If an indoor battery module is tipped or turned over, each row of eight cells, 17.6 kg in all, must stay down; allow 260 N for rough handling, spread along the row. From the row's centre and the can tops, the part that holds them presses on a soft foam strip along the middle, 4 mm up, between plastic ribs 20.5 mm to either side, and rests at the same height on the two end plates, which have M4 threads at x ±8.5, y ±214.7. Each cell has a 20 × 10 mm gas vent at x 0, 49.8 mm from the next, that must stay open upwards; the end plates bow outwards as the cells age, by an estimated 2 mm at these threads, the rear wall is 223.1 mm from the centre, and an insulating sheet hangs 33 mm above the cans; plan for 6,000 a year.

The bar spans 429 mm between its screws and has a hole over every vent, so it needs depth. I laser-cut 1.5 mm 5052-H32 and fold it into a channel 40 mm wide and 15 mm high, open at the top.

Eight windows of 22 × 12 mm let the gas through. At a window only 18 mm of the web is left, and the section modulus is about 157 mm³. The load gives 260 × 429 / 8 = 13.9 N m, so the stress is 89 MPa, well under the alloy's yield of about 160.

At each end, two slots 9 mm long and 4.5 mm wide take the M4 screws. A screw can move 2.5 mm outwards from the slot's middle as the plates bow, 0.5 mm more than the estimated worst; a slot 7 mm long would allow 1.5 mm, which is 0.5 mm short of it, and a round 4.5 mm hole 0.25 mm. The bar is made no longer for these slots, as the rear wall is close; 2.5 mm of metal remains beyond each slot. The bow itself is still to be tested.

The bar is 443.4 mm long and ends 1.4 mm short of the rear wall.

The part in FreeCAD (millimetres):

```python
"""Hold-down bar. Its origin is the middle of its underside, 4 mm above the can tops."""

import FreeCAD as App
import Part
from FreeCAD import Vector

FRAME = 1.5
CLEAR = {3: 3.4, 4: 4.5, 5: 5.5, 6: 6.6}
FILM = 0.5
CELL_T = 47.8
CELLS = 8
FOAM_FITTED = 2
PITCH = CELL_T + FOAM_FITTED
STACK = CELLS * PITCH + 2 * FILM
VENT = (22, 12)
BAR_W = 40
BAR_H = 15
BAR_SCREW_X = 8.5
BAR_SLOT = 9
BAR_END = 7  # from the screws to the end of the bar; the rear wall is close
PRESS_PLATE = 20
BEAD = 10
BEAD_Y = STACK / 2 + PRESS_PLATE - BEAD / 2


def channel(width, height, length, t):
    """Sheet of thickness t bent into a U along y, at an inside radius of t."""
    x, y = width / 2, -length / 2
    points = [(-x, height), (-x, 0), (x, 0), (x, height),
              (x - t, height), (x - t, t), (t - x, t), (t - x, height)]
    points = [Vector(px, y, pz) for px, pz in points]
    profile = Part.Face(Part.makePolygon(points + points[:1]))
    solid = profile.extrude(Vector(0, length, 0))
    for z, radius in ((t, t), (0, 2 * t)):
        bends = [e for e in solid.Edges
                 if e.Length > length - 0.01 and abs(e.CenterOfMass.z - z) < 0.01]
        solid = solid.makeFillet(radius, bends)
    return solid


def slot(x, y, length, width, height, angle=0):
    """Slot of the given overall length, centred on x, y and standing on z = 0."""
    r = width / 2
    a = length / 2 - r
    outline = Part.Wire([
        Part.LineSegment(Vector(-a, -r, 0), Vector(a, -r, 0)).toShape(),
        Part.Arc(Vector(a, -r, 0), Vector(a + r, 0, 0), Vector(a, r, 0)).toShape(),
        Part.LineSegment(Vector(a, r, 0), Vector(-a, r, 0)).toShape(),
        Part.Arc(Vector(-a, r, 0), Vector(-a - r, 0, 0), Vector(-a, -r, 0)).toShape(),
    ])
    solid = Part.Face(outline).extrude(Vector(0, 0, height))
    solid.Placement = App.Placement(Vector(x, y, 0), App.Rotation(Vector(0, 0, 1), angle))
    return solid


t = FRAME
bar = channel(BAR_W, BAR_H, 2 * (BEAD_Y + BAR_END), t)
slots = [slot(0, (i - (CELLS - 1) / 2) * PITCH, *VENT, t) for i in range(CELLS)]
for x in (-BAR_SCREW_X, BAR_SCREW_X):
    for y in (-BEAD_Y, BEAD_Y):  # slots, so that the plates may bow
        slots.append(slot(x, y, BAR_SLOT, CLEAR[4], t, 90))

result = bar.cut(slots)
Part.show(result)
```
